- Soft foot for one end of a drone's landing skid.
- The skid is a level tube, 20 mm in diameter. Datum: its end.
- A rubber plug closes the tube; its 20 mm head stands out by 4 mm.
- A clamp round the tube begins 109 mm in from the end. It reaches 13 mm below the tube's axis and must not touch the ground.
- Load: 316 N in a 3 g landing with a full tank, about 105 N at rest.
- Lands on soil, stubble, gravel and concrete; gets wet with pesticide.
- Worn feet are replaced in the field, by hand.
- 1,200 a year, plus spares.

The foot has to cushion, spread the load on soft soil and come off by hand. A length of foam tube does all three and needs no mould: it is only cut to length. The foam must be closed-cell and of a kind that the pesticide does not attack: open cells would soak it up and wet the hands that change the foot.

The bore is 19.2 mm on a 20 mm tube. The foam stretches by 0.8 mm and grips without glue. The outside is 36 mm, so the skid's axis stands 18 mm above the ground and the clamp clears a flat floor by 5 mm before the foam gives.

At 108 mm long it covers the plug's head and stops 5 mm short of the clamp, which uses nearly all the free tube. If a landing flattens a strip about 20 mm wide, 316 N on 108 × 20 mm is 0.15 MPa. The wall of 8.4 mm gives the cushion its depth. How far the foam sinks at 3 g depends on its grade and is still to be tested, since the clamp may then touch.

CAD program (build123d, mm):

```python
"""Foam foot, along x. x = 0 is its outer end, level with the plug's head and 4 mm beyond the tube's end."""

import math
from build123d import *

FOAM_D = 36
FOAM_WALL = 8.4
FOAM_LENGTH = 108
UP = (Align.CENTER, Align.CENTER, Align.MIN)


def tan(a):
    return math.tan(math.radians(a))


def bore(at, along, d, depth, point=False, mode=Mode.SUBTRACT):
    """A hole in the part being built; a blind one ends in the drill's point."""
    with Locations(Plane(at, z_dir=along)):
        Cylinder(d / 2, depth, align=UP, mode=mode)
        if point:
            with Locations((0, 0, depth)):
                Cone(d / 2, 0, d / 2 / tan(59), align=UP, mode=mode)


d = FOAM_D
wall = FOAM_WALL
length = FOAM_LENGTH
holes = ()

with BuildPart() as piece:
    with BuildSketch(Plane.YZ):
        Circle(d / 2)
        Circle(d / 2 - wall, mode=Mode.SUBTRACT)
    extrude(amount=length)
    for hole in holes:
        bore(*hole, d / 3)

result = piece.part
```
